A motor controller that gives off about 150 W at full load stands on the 2.66 mm steel floor of a vehicle's hull, and this part lies between the two to lead the heat into the floor; 200 are needed a year. Measured from the controller's middle, four M6 studs rise 22 mm above the floor on a 120 x 220 mm pattern, and must also pass the controller's 6 mm base, 150 x 240 mm in size, and a 7 mm nut. Along the 120 mm direction a cross member stands 93 mm away on one side and another unit 125 mm on the other; the hull's inner walls are 200 mm away across it.

Thin steel carries heat sideways poorly, so the floor alone would get hot just under the controller's power stage. A 6.35 mm plate of 5052 conducts about 138 x 6.35 / (50 x 2.66) = 6.6 times as much heat along its plane. Through its thickness, 150 W over the base costs only about 0.2 °C.

The stud length allows 9 mm, and 6.35 mm leaves about 3 mm of thread above the nut. At 160 x 250 mm the plate stands 5 mm beyond the controller's base all round, and clears the cross member by 13 mm.

It is a flat laser-cut blank with 8 mm corners. The four holes are 9 mm for M6 studs: the plate need not locate anything, and loose holes let it drop over studs that aren't perfectly placed. It stays bare, because 5052 withstands damp air.

CAD program (CadQuery, mm):

```python
"""Heat spreader."""

import cadquery as cq

SLAB = 6.35
CLEAR = {3: 3.4, 4: 4.5, 6: 6.6, 8: 9, 10: 11, 12: 13, 16: 16.5, 20: 21, 22: 22.5}
CONTROLLER_STUDS = (120, 220)
SPREADER = (160, 250)


spreader = (
    cq.Workplane("XY")
    .box(*SPREADER, SLAB, centered=(True, True, False))
    .edges("|Z")
    .fillet(8)
    .faces(">Z")
    .workplane(origin=(0, 0, SLAB))
    .rarray(*CONTROLLER_STUDS, 2, 2)
    .hole(CLEAR[8])
)

result = spreader
```
